Each time a robot takes a tool, sprung pins land on a field of fixed contacts. This is one of those contacts; every plate carries 15, so 6,000 are needed a year.

Measured back from its contact face:
- The plastic housing has a counterbore 2.05 mm across and 1 deep, then a 1.5 mm hole to a depth of 3. The contact face sits flush with the housing.
- Beyond 3 mm is an open wiring room, later filled with silicone.
- A stripped 24 AWG lead is soldered on from behind. It arrives from the side at a depth of 7.7 mm or more and has to bend round into the contact, so nothing may reach past 5 mm.
- The neighbours are 3.2 mm away, centre to centre.
- 3 A, 120 V DC; the sprung pin must not push the contact in.

Free-cutting brass C360 conducts well, solders well and turns quickly from rod. Barrel plating with gold over nickel gives the face a surface that does not tarnish.

The head is 2 mm across and 1 thick. Its shoulder sits on the step in the hole, so the sprung pin pushes against plastic and not against the press fit. The shank is 1.514 mm, 0.014 tight, with a straight knurl for grip and a 0.3 mm taper to start it.

Behind the housing's floor a 1.3 mm tail runs on to a total length of 4.5 mm. That leaves about 3.2 mm of height for the lead to bend in. The tail's end is drilled 0.8 mm across and 1.5 deep as a solder cup, which takes the tinned strands and leaves a 0.25 mm wall.

The model, in build123d:

```python
"""Contact pad."""

from math import radians, tan
from build123d import *

DRILL_POINT = 118
ROOM_TOP = -3
PAD_D = 2
PAD_HEAD_T = 1
PAD_HOLE = 1.5
PAD_TIGHT = 0.014  # the shank's straight knurl is drawn plain
PAD_LEAD = 0.3
PAD_L, PAD_TAIL_D, CUP_D, CUP_DEPTH = 4.5, 1.3, 0.8, 1.5  # solder cup for 24 AWG, low enough for its lead to bend into it


def point_length(d):
    return d / 2 / tan(radians(DRILL_POINT / 2))


def drilled_hole(plane, d, depth):
    """A blind hole with its drill point, into the work from a plane."""
    with BuildPart() as hole:
        with Locations(plane):
            Cylinder(d / 2, depth, align=(Align.CENTER, Align.CENTER, Align.MAX))
        with Locations(plane.offset(-depth)):
            Cone(0, d / 2, point_length(d), align=(Align.CENTER, Align.CENTER, Align.MAX))
    return hole.part


shank_r = (PAD_HOLE + PAD_TIGHT) / 2
with BuildPart() as pad:
    with BuildSketch(Plane.XZ):
        Polygon((0, -PAD_L), (PAD_TAIL_D / 2, -PAD_L), (PAD_TAIL_D / 2, ROOM_TOP), (shank_r, ROOM_TOP + PAD_LEAD),
                (shank_r, -PAD_HEAD_T), (PAD_D / 2, -PAD_HEAD_T), (PAD_D / 2, 0), (0, 0), align=None)
    revolve(axis=Axis.Z)
    add(drilled_hole(Plane((0, 0, -PAD_L), z_dir=(0, 0, -1)), CUP_D, CUP_DEPTH), mode=Mode.SUBTRACT)

result = pad.part
```
